The mower's deck hangs by four steel plates, each 5 mm thick: the rear pair with slots 16.4 mm wide, the front pair with larger windows. Each plate rests on a round piece at the end of a lift arm, and that piece is yours.

An M10 class 8.8 bolt, tightened to 27 kN, goes through it into the arm; the bolt's flange is 22 mm wide. The plate must stay free to swing through 58°, to slide up 24 mm when the deck meets a hump, and to shift sideways by a few millimetres. Its middle lies 5 mm from the arm's face. The deck weighs 370 N, and one corner may take 1,100 N in a knock. Grit and wet grass get in, and nobody will grease it. 2,000 a year.

The bolt must be tight and the plate loose, so a bush takes the clamping force and the plate rides on it. It is 16 mm outside, which leaves 0.4 mm in the slots. At 10 mm long it gives the 5 mm plate 5 mm of side room.

The bolt decides the material. With a 10.3 mm bore and 0.3 mm chamfers the end face is 103 mm², so 27 kN presses it with 262 MPa. Mild steel with a yield of 235 MPa would shorten and let the bolt go slack. C45, turned from bar and hardened, holds it.

Hardness also answers the grit. The knock of 1,100 N is only 14 MPa over 16 × 5 mm, but the plate slides dry, and I want the wear to be slow. It is blackened, since paint would be rubbed off and would creep under the bolt.

CAD program (FreeCAD, mm):

```python
"""Hanger bush. Clamped by its bolt; the hanger swings on it."""

import FreeCAD as App
import Part
from FreeCAD import Vector

BUSH_D = 16
BUSH_L = 10


def section(points):
    """Half section (radius, z) of a round piece."""
    corners = [Vector(r, 0, z) for r, z in points]
    return Part.Face(Part.makePolygon(corners + corners[:1]))


HANGER_BUSH = (10.3, BUSH_D, BUSH_L, 0.3)


def ring(bore, d, length, edge):
    profile = section(ring_profile(bore, d, length, edge))
    return profile.revolve(Vector(0, 0, 0), Vector(0, 0, 1), 360)


def ring_profile(bore, d, length, edge):
    a, b = bore / 2, d / 2
    return [(a, 0), (b - edge, 0), (b, edge), (b, length - edge), (b - edge, length), (a, length)]


result = ring(*HANGER_BUSH)
Part.show(result)
```
